We need the seal between the dust bin of a robot vacuum cleaner and its hinged cover. Air is sucked through the bin, so a leak here costs suction and lets dust out when the bin is carried.

The cover has a channel for it, open downward. The channel's outer edge is a rectangle of 162.8 x 94.8 mm with 4.9 mm corners; its inner edge is 157.6 x 89.6 mm with 2.3 mm corners. With the cover shut, the channel's floor lies 1.45 mm above the bin's flat rim. Both pieces are moulded, so allow for a few tenths of warp.

One finger shuts the cover against a light plastic catch, and the seal must not push it open. It stays in the cover, meets dry dust and now and then a damp wipe. 100,000 a year.

The gap is 1.45 mm and may vary by a few tenths, while the catch is weak. That asks for something soft with plenty of travel, so I take foam rather than solid rubber.

A thickness of 2 mm is squeezed by 0.55 mm, or 27%. If warp opens the gap by 0.3 mm, 0.25 mm of squeeze is left and the joint still closes.

The ring is 162.6 x 94.6 mm outside and 157.8 x 89.8 mm inside, so its band is 2.4 mm wide. That leaves 0.1 mm to each side of the channel: it drops in without stretching, and the walls then keep it in line while it is glued to the channel's floor.

It is flat with one thickness throughout, so it is cut from sheet on a steel-rule die in one stroke. The corners follow the channel, with radii of 4.8 and 2.4 mm. A closed ring has no butt joint that could leak.

The model, in CadQuery:

```python
"""Cover seal."""

import cadquery as cq

BIN_X = 81.5
BIN_Y = (-90.5, 4.5)
BIN_WALL = 2.4
COVER_SEAL_T = 2


def bin_outline(thickness, grow=0):
    return (
        cq.Workplane("XY")
        .center(0, (BIN_Y[0] + BIN_Y[1]) / 2)
        .rect(2 * (BIN_X + grow), BIN_Y[1] - BIN_Y[0] + 2 * grow)
        .extrude(thickness)
        .edges("|Z")
        .fillet(max(5 + grow, 1))
    )


result = bin_outline(COVER_SEAL_T, -0.2).cut(bin_outline(COVER_SEAL_T, -BIN_WALL - 0.2))
```
